The receptacle guides an MPO plug on to a fibre ferrule and latches it. Datum: the middle of the ferrule's face, y forward, z toward the key (mm).
- Plug: ridges 9.54 wide over a neck of 8.44, caught at y=8.3; body 5.1 high; key 2.4 wide, to z=3.2. Its sleeve, at least 10.85 wide inside, comes back to y=7.0, and must cover and lock the latches. Its spring presses 12 N on the ferrule.
- Ferrule: 6.4 × 2.5, 8.0 long; its last 2.0 are a flange 7.0 × 3.0. Bonded in.
- Housing: room 12.3 wide, 7.3 high, whose roof may close the key's way; a cross slot for bonding, 14.1 wide and 2.1 long, centred at y=-1.3, with ±0.4 of setting. Behind it there is 8.9 of width, and 2.4 above the axis, to y=-6.5.
0 to 70 °C; 200,000 a year.

Latches that flex at every plugging, in one piece with a stiff socket, suggest glass-filled PBT, injection moulded and drawn along the port.

The hooks stand 8.5 apart, clear of the 8.44 neck, and catch each ridge by 0.52. Each latch is 0.85 thick at its root and about 9.1 long, so the strain there is 1.5 x 0.85 x 0.52 / 9.1² = 0.8 % at most. Only the last 3.3 are 0.6 thick. There the pair spans 10.8, so the sleeve slides over and locks it.

The socket is 9.6 x 5.1 at its floor, with a lead-in of 0.3. The keyway is left open at the top; a closed one would leave no wall worth moulding under the roof. Windows through the flange let the core reach the backs of the hooks.

The flange, 13.8 x 1.2, stands in the bonded slot. Together with a snout behind it, it holds 5.3 mm of the ferrule, so the glue carries the 12 N over about 94 mm².

The model, in FreeCAD:

```python
"""MPO receptacle. Origin: the middle of the ferrule's face."""

import math

import FreeCAD as App
import Part
from FreeCAD import Vector

SOCKET, SOCKET_LEAD, KEYWAY_W, CATCH_Y, CATCH_GAP = (9.6, 5.1), 0.3, 2.6, 8.3, 8.5
LATCH_T = 0.6
LATCH_H = 2.4
LATCH_TIP_Y = 9.9
LATCH_STEM_T, SLEEVE_Y, LATCH_CHAMFER = 0.85, 6.6, 0.25  # from there on the hooks span 10.8, under the plug's sleeve of 10.85 inside
FLANGE_W, FLANGE_Y, BODY_W, BODY_Y, BODY_H = 13.8, (-1.9, -0.7), 11.5, 6.3, 7.1
FERRULE = (6.4, 8.0, 2.5)
FERRULE_FLANGE = (7.0, 2.0, 3.0)


def bar(width, height, y0, y1, x=0, z=0, r=0, draft=0):
    """A rectangle across the port's axis at y0 that narrows by its draft toward y1."""
    inset = abs(y1 - y0) * math.tan(math.radians(draft))
    ends = [(y0, width / 2, height / 2), (y1, width / 2 - inset, height / 2 - inset)]
    (ya, wa, ha), (yb, wb, hb) = sorted(ends)
    part = Part.makeWedge(x - wa, ya, z - ha, z - hb, x - wb, x + wa, yb, z + ha, z + hb, x + wb)
    if r:
        part = part.makeFillet(r, [e for e in part.Edges if e.BoundBox.YLength > 0.1])
    return part


back, floor = FLANGE_Y
inner, outer, hook = SOCKET[0] / 2, SOCKET[0] / 2 + LATCH_T, CATCH_GAP / 2
snout = FERRULE_FLANGE[1] - FERRULE[1]  # the ferrule's flange lies on it
port = (
    bar(FLANGE_W, BODY_H, back, floor, r=0.5)
    .fuse(bar(BODY_W, BODY_H, floor, BODY_Y, r=0.6, draft=0.6))
    .fuse(bar(CATCH_GAP - 0.1, 4.6, back, snout, r=0.5, draft=0.6))
    .cut(bar(FERRULE[0] + 0.25, FERRULE[2] + 0.25, snout, floor, draft=0.55))
)

# socket with its lead-in, and the keyway, which the housing's roof closes
port = port.cut(bar(SOCKET[0] + 0.15, SOCKET[1] + 0.15, BODY_Y, floor, r=0.3, draft=0.6)).removeSplitter()
mouth = App.BoundBox(-5, BODY_Y - 0.1, -3, 5, BODY_Y + 0.1, 3)
port = (
    port.makeChamfer(SOCKET_LEAD, [e for e in port.Edges if mouth.isInside(e.CenterOfMass)])
    .cut(bar(KEYWAY_W + 0.15, BODY_H, BODY_Y, floor, z=BODY_H / 2, draft=0.6))
    .cut(bar(FLANGE_W, LATCH_H + 2.15, BODY_Y, floor, draft=0.6))
)

# latches, with windows behind their hooks
points = [(floor, -LATCH_H / 2), (LATCH_TIP_Y, 0.11 - LATCH_H / 2), (LATCH_TIP_Y, LATCH_H / 2 - 0.11), (floor, LATCH_H / 2)]
side = Part.makePolygon([Vector(-FLANGE_W / 2, y, z) for y, z in points + points[:1]])
latch = Part.Face(side).extrude(Vector(FLANGE_W, 0, 0))
points = [(inner + 0.1, floor), (inner + 0.1 + LATCH_STEM_T, floor), (inner + LATCH_STEM_T, SLEEVE_Y - 0.4), (outer, SLEEVE_Y),
          (outer - 0.03, LATCH_TIP_Y - LATCH_CHAMFER), (outer - 0.03 - LATCH_CHAMFER, LATCH_TIP_Y), (inner + 0.1, LATCH_TIP_Y),
          (hook, CATCH_Y + 0.5), (hook, CATCH_Y + 0.1), (inner, CATCH_Y - 0.1)]
profile = Part.makePolygon([Vector(x, y, -LATCH_H) for x, y in points + points[:1]])
latch = Part.Face(profile).extrude(Vector(0, 0, 2 * LATCH_H)).common(latch)
window = bar(inner + 0.1 - hook, LATCH_H, back, floor, x=(inner + 0.1 + hook) / 2)

result = port
for part in (latch, latch.mirror(Vector(0, 0, 0), Vector(1, 0, 0))):
    result = result.fuse(part)
for part in (window, window.mirror(Vector(0, 0, 0), Vector(1, 0, 0))):
    result = result.cut(part)
result = result.removeSplitter()
Part.show(result)
```
